This housing holds a robot joint's reducer, motor and brake, and passes their load to the next link at right angles. Datum: output face, z inward, x toward the next link.

- Output seal 145 x 6 from z 0.5.
- Reducer 142 across, against z 40, twelve M5 on 132 mm.
- Seal plate 121 x 3 from z 40.
- Stator 115 x 25 from z 51, with 6.5 mm of winding at each end, clocked by a 3 mm pin at z 54 on the x side; its three leads come out at the rear, at -20°.
- Bearing 52 x 7 from z 87, held there by a 1.2 mm snap ring in a groove 53.2 across and 1.3 wide.
- Brake-pin bush 10 x 10, at radius 34 and 115°, top at z 96.
- Board at z 115 on six M3 at radius 66, from 30°; heat pad 24 mm square at x 10, y -46, z 114.
- Lid rim tilted 18°, high toward x, crossing the axis at z 135.5.
- Next link: axis at z 81.5, face at x 86.5, V-clamp ridge 124 across, eighteen face teeth, of which a wider one, toward the output face, clocks it.

Neighbours are 151 mm across. Load: 281 N m steady, 686 when the brake slips. Oil mist. 8,000 a year.

A motor can inside a barrel, with a port at the side, leaves a closed-in room that a cutter reaches badly. So it is a gravity die casting in A356 with a sand core, then machined and painted.

Seal, reducer, seal plate, stator and bearing seats step down from the output face, from 145 to 52 mm. One boring set-up reaches them all, which keeps motor and reducer on one axis.

The barrel wall is 4.5 mm, but 3 mm round the output seal, and the can's is 4 mm. A solid web 9 mm thick joins them behind the reducer and is tapped through for its M5 screws, 1.8 diameters deep. Six ribs brace the can, four of them against the barrel, and the board's posts stand in them.

The port's neck has a 9 mm wall round a 100 mm bore, with 1 mm radii at its roots, since the clamp bends it there. Where the core between barrel and port shoulder would be thinner than 5 mm, the two are one. A shelf cast to the barrel meets the heat pad.

The model, in CadQuery:

```python
"""Large housing. Cored casting: barrel, side port, motor can with its rear wall, ribs, and posts for the board."""

import math
import cadquery as cq

FLANK = 30
TEETH = 18
TOOTH_H = 1.5
TOOTH_TIP = 3.5
INDEX_TIP = 6
RIDGE_H = 3
RIDGE_TIP = 2.2
CAST_NECK, CAST_SHOULDER, NECK_ROOT = 9, 7, 1  # cast ports: the walls of the neck and of the shoulder that carries it, and the radius at the neck's roots
SEAM_GAP = 1
INDEX_D = 3
INDEX_HOLE = 9
INDEX_PROUD = 1
INDEX_Z = 3
RIM_SLOPE = 18
CORE_T = 5  # the thinnest sand between two cast walls
FLANGE_T = 12
BRIM_T = 3
GEAR_SCREWS = 12
BEARING_W = 7
BEARING_SUNK = 3
HUB_LIP = 2
RETAINER_T = 1.2
RETAINER_GROOVE = 0.6
GROOVE_W = 1.3
PIN_ANGLE = 115
BUSH_D = 10
BUSH_HOLE = 10.5
BUSH_BOSS = 16
VENT_D = 2
POST_D, LEAD_ANGLE = 8, -20
SHELF_Y = -34
SHELF_T = 5
PAD_W = 24
PAD_T = 1
FIT = 0.04  # play of spigots and bonded seats, taken off the spigot or added to the bore
DOWEL_TIGHT = 0.02
LEAD_IN, STATOR_LEAD_IN = 0.5, 1


class ArmEnd:
    pin_r = 34


class Gear:
    d, pcd, spline, race, screw, long = 142, 132, 14, 19, 5, 30


class Motor:
    d, stack, coil, rim = 115, 25, 6.5, 2.8


class Large:
    """A joint's sizes, with the levels that follow from them."""

    r, out, band, shoulder, rim, top = 75.5, 81.5, 14, 79.5, 54, 95
    posts, post_r = (30, 90, 150, 210, 270, 330), 66
    wall, ridge, seal_d, seal_w, plate_t = 4.5, 62, 145, 6, 3
    rear = (40, 52)  # shaft bearing
    bridge, pad_l = (10, -21), 24
    end, gear, motor = ArmEnd, Gear, Motor

    mate = -SEAM_GAP - band / 2  # where the output meets the link before
    port = shoulder + band / 2  # where the side port meets the next link
    face = mate + FLANGE_T  # the reducer's output face
    race = face + gear.spline  # the reducer's crossed roller bearing begins
    seat = race + gear.race + BRIM_T  # its seat in the housing
    web = seat + max(1.8 * gear.screw, gear.long - gear.race - BRIM_T)  # the thread of its screws ends
    stack = seat + plate_t + 1.5 + motor.coil
    back = stack + motor.stack + motor.coil + 1.5  # inside of the motor's rear wall
    bearing = back + BEARING_SUNK
    deck = bearing + BEARING_W + HUB_LIP
    tracks = deck + 17.5
    board = tracks + 1.5
    inside = r - wall
    can = motor.d / 2 + 4
    gear_start = posts[0] + 180 / GEAR_SCREWS


def tan(angle):
    return math.tan(math.radians(angle))


def polar(r, angle):
    return r * math.cos(math.radians(angle)), r * math.sin(math.radians(angle))


def circle_of(pcd, count, start=0):
    return [polar(pcd / 2, start + 360 * k / count) for k in range(count)]


def chamfered(corners):
    """The points of an outline; a third number on a corner is its chamfer."""
    points = []
    for before, corner, after in zip(corners[-1:] + corners, corners, corners[1:] + corners[:1]):
        for other in (before, after) if len(corner) > 2 else ():
            share = corner[2] / math.dist(corner[:2], other[:2])
            points.append(tuple(a + (b - a) * share for a, b in zip(corner[:2], other)))
        if len(corner) == 2:
            points.append(corner)
    return points


def turned(corners):
    """A round piece, from (radius, z) corners."""
    return cq.Workplane("XZ").polyline(chamfered(corners)).close().revolve(360, (0, 0, 0), (0, 1, 0))


def sleeve(bore, d, z0, z1):
    return [(bore / 2, z0), (d / 2, z0), (d / 2, z1), (bore / 2, z1)]


def holes(spots, d, z0, z1):
    """Round holes along z, to be subtracted."""
    return cq.Workplane("XY", origin=(0, 0, z0)).pushPoints(spots).circle(d / 2).extrude(z1 - z0)


def hole_mouth(d, across):
    """The countersink of a hole that runs up from z = 0."""
    return turned([(0, 0), (across / 2, 0), (d / 2 - 1, (across - d) / 2 + 1), (0, (across - d) / 2 + 1)])


def spun(piece, angle):
    return piece.rotate((0, 0, 0), (0, 0, 1), angle)


def sideways(piece, x, z):
    """The piece with its z axis laid along +x, and its origin at this x and z."""
    return piece.rotate((0, 0, 0), (0, 1, 0), 90).translate((x, 0, z))


def index_hole():
    return holes([(0, 0)], INDEX_D - DOWEL_TIGHT, 0, INDEX_HOLE)


def port_bore(j):
    return j.ridge - RIDGE_H - CAST_NECK


def cavities(j):
    """The cavities for face teeth, below z = 0; the wider one at +x clocks the joint."""
    run = TOOTH_H / tan(FLANK)
    inner, outer = port_bore(j) - 4, j.ridge + 2
    teeth = cq.Workplane("XY")
    for k in range(TEETH):
        tip = (TOOTH_TIP if k else INDEX_TIP) / 2
        tooth = (
            cq.Workplane("YZ", origin=(inner, 0, 0))
            .polyline([(-tip - run, 0), (-tip, -TOOTH_H), (tip, -TOOTH_H), (tip + run, 0)])
            .close()
            .extrude(outer - inner)
        )
        tooth = spun(tooth, 360 * k / TEETH)
        teeth = teeth.union(tooth) if k else tooth
    return teeth


def rim_plane(j):
    across, up = polar(1, RIM_SLOPE)
    return cq.Plane(origin=(0, 0, j.out + j.rim), xDir=(across, 0, up), normal=(-up, 0, across))


def port_blend(j):
    """The side port, which flows out of the barrel: tight in the crotch, wide at the sides."""
    port, barrel, count = j.r - 0.4, j.r - 0.3, 36
    rings = [[] for _ in range(11)]
    for k in range(count):
        across, up = polar(1, 360 * (k + 4.5) / count)
        x, y = polar(barrel, 88 * across * (0.82 + 0.18 * across**2))
        root = cq.Vector(x, y, j.out + (j.r + 4) * up * (1 + 0.36 * across**2))
        mouth = cq.Vector(j.shoulder, port * across, j.out + port * up)
        knee = cq.Vector((barrel**2 - mouth.y * y) / x, mouth.y, mouth.z)
        for i, ring in enumerate(rings):
            t = (i / (len(rings) - 1)) ** 1.5
            weights = ((1 - t) ** 2, 4 * t * (1 - t), t * t)
            ring.append((mouth * weights[0] + knee * weights[1] + root * weights[2]) * (1 / sum(weights)))
    rings.append([cq.Vector(-0.2 * j.r, p.y / 2, (p.z + j.out) / 2) for p in rings[0]])
    wires = [
        cq.Wire.assembleEdges([cq.Edge.makeSpline(ring, periodic=True, parameters=list(range(count + 1)))])
        for ring in rings
    ]
    lofts = [cq.Solid.makeLoft(wires[:-1]), cq.Solid.makeLoft(wires[-2:], True)]
    skin = [face for loft in lofts for face in loft.Faces() if face.geomType() != "PLANE"]
    ends = [cq.Face.makeFromWires(wires[0]), cq.Face.makeFromWires(wires[-1])]
    solid = cq.Solid.makeSolid(cq.Shell.makeShell([ends[0], *skin, ends[1]])).fix()
    return cq.Workplane(obj=solid)


def port_end(j):
    """The machined end of a port, with its V-ridge, from its mating face."""
    bore, root, neck = port_bore(j), j.shoulder - j.port, j.ridge - RIDGE_H
    return (
        turned([
            (bore, 0), (j.ridge, 0), (j.ridge, -RIDGE_TIP), (neck, -RIDGE_TIP - RIDGE_H * tan(FLANK)),
            (neck, root), (j.ridge, root), (j.ridge, root - 1), (bore, root - 1),
        ])
        .edges(cq.selectors.RadiusNthSelector(1))  # the neck's roots
        .fillet(NECK_ROOT)
    )


def housing_bores(j):
    """The seats of output seal, reducer, seal plate, stator and rear bearing: diameter, depth from the output face, and lead-in."""
    return [(j.seal_d, LEAD_IN + j.seal_w), (j.gear.d + FIT, j.seat, 0.3), (j.motor.d + 6, j.seat + j.plate_t, 0.3), (j.motor.d + FIT, j.stack + j.motor.stack, STATOR_LEAD_IN),
            (j.motor.d - j.motor.rim, j.back), (j.rear[1] + FIT / 2, j.deck - HUB_LIP, LEAD_IN), (j.rear[1] - 7, j.deck)]


def stepped(bores, start):
    corners = [(0, start)]
    for d, depth, *lead_in in bores:
        corners += [(d / 2, corners[-1][1], *lead_in), (d / 2, depth)]
    return corners + [(0, corners[-1][1])]


def retainer_groove(j):
    """In the rear bearing's seat, for the snap ring under its outer ring."""
    return sleeve(j.rear[1] - 1, j.rear[1] + 2 * RETAINER_GROOVE, j.bearing - RETAINER_T, j.bearing - RETAINER_T + GROOVE_W)


def pin_spot(j):
    return polar(j.end.pin_r, PIN_ANGLE)


def pad_spot(j):
    return j.bridge[0], SHELF_Y - j.pad_l / 2


def housing_skin(j):
    above = cq.Workplane(rim_plane(j)).rect(4 * j.r, 4 * j.r).extrude(j.top)
    return holes([(0, 0)], 2 * j.r, 0, j.out + j.top).union(port_blend(j)).cut(above)


def housing_room(j, prints=1):
    """The cored room round the motor's can, open to the lid and the port, with ribs and posts left standing."""
    web, can, hub = j.web, j.can, j.rear[1] / 2 + 4
    wide, wall_x = j.inside - 1, j.shoulder - CAST_SHOULDER
    room = holes([(0, 0)], 2 * j.inside, j.seat, j.out + j.top + prints)
    port_core = turned([(0, 0), (wide, 0), (wide, wall_x, 3), (port_bore(j), wall_x), (port_bore(j), j.shoulder + j.band + prints), (0, j.shoulder + j.band + prints)])
    room = room.union(sideways(port_core, 0, j.out))
    room = room.cut(turned([(0, 0), (j.r - 0.2, 0), (j.r - 0.2, web), (can, web, 1.2), (can, j.back + 4, 3), (hub, j.back + 4, 2), (hub, j.deck), (0, j.deck)]))

    # barrel and shoulder are one where the core between them would be too thin
    room = room.cut(cq.Workplane("XY").box(j.r, 2 * math.sqrt(j.r**2 - (wall_x - CORE_T) ** 2), web, centered=(False, True, False)))

    # boss of the brake pin
    boss = cq.Workplane("XY", origin=(j.end.pin_r - 4, 0, j.back)).slot2D(8 + BUSH_BOSS, BUSH_BOSS).extrude(j.deck - j.back)
    room = room.cut(spun(boss, PIN_ANGLE))

    # a shelf takes the heat of the motor's bridge into the barrel
    shelf = cq.Workplane("XY", origin=(j.bridge[0], SHELF_Y - j.inside, j.board - 3 - SHELF_T)).box(PAD_W, j.inside, SHELF_T, centered=(True, False, False))
    pad = cq.Workplane("XY", origin=(*pad_spot(j), j.board - 3)).rect(PAD_W, j.pad_l).extrude(3 - PAD_T)
    room = room.cut(shelf).cut(pad)

    for angle in j.posts:  # each post stands in a rib on the can, which reaches the barrel except at the port
        rib_top = min(j.board - 4, j.out + j.rim + polar(j.r, angle)[0] * tan(RIM_SLOPE) - 3)
        rib = (
            cq.Workplane("XZ")
            .polyline([(can - 3.5, j.seat), (j.inside + 1, j.seat), (j.inside + 1, rib_top), (j.post_r, rib_top), (can - 3.5, j.back + 2)])
            .close()
            .extrude(2.5, both=True)
        )
        room = room.cut(spun(rib, angle))
    room = room.cut(holes(post_spots(j), POST_D, j.seat, j.board))

    # window for the motor's leads
    window = cq.Workplane("XY", origin=(can - 5, 0, j.back - 1.5)).rect(14, 12).extrude(8).edges("|Z").fillet(3)
    return room.union(spun(window, LEAD_ANGLE))


def post_spots(j):
    return [polar(j.post_r, angle) for angle in j.posts]


j = Large

part = housing_skin(j)
part = part.union(holes(post_spots(j), POST_D, j.seat, j.board))
part = part.cut(housing_room(j))
part = part.union(sideways(port_end(j), j.port, j.out))
part = part.cut(sideways(cavities(j), j.port, j.out))
part = part.cut(turned(stepped(housing_bores(j), 0)))
part = part.cut(turned(retainer_groove(j)))
part = part.cut(hole_mouth(j.seal_d, j.seal_d + 2 * LEAD_IN))
part = part.cut(holes(circle_of(j.gear.pcd, GEAR_SCREWS, j.gear_start), j.gear.screw, j.seat, j.web + 0.6 * j.gear.screw))
part = part.cut(holes([pin_spot(j)], BUSH_D - DOWEL_TIGHT, j.deck - BUSH_HOLE, j.deck))
part = part.cut(holes([pin_spot(j)], VENT_D, j.back - 1, j.deck))
part = part.cut(sideways(index_hole(), j.motor.d / 2 - INDEX_PROUD, j.stack + INDEX_Z))
part = part.cut(holes(post_spots(j), 3, j.board - 8, j.board))

result = part
```
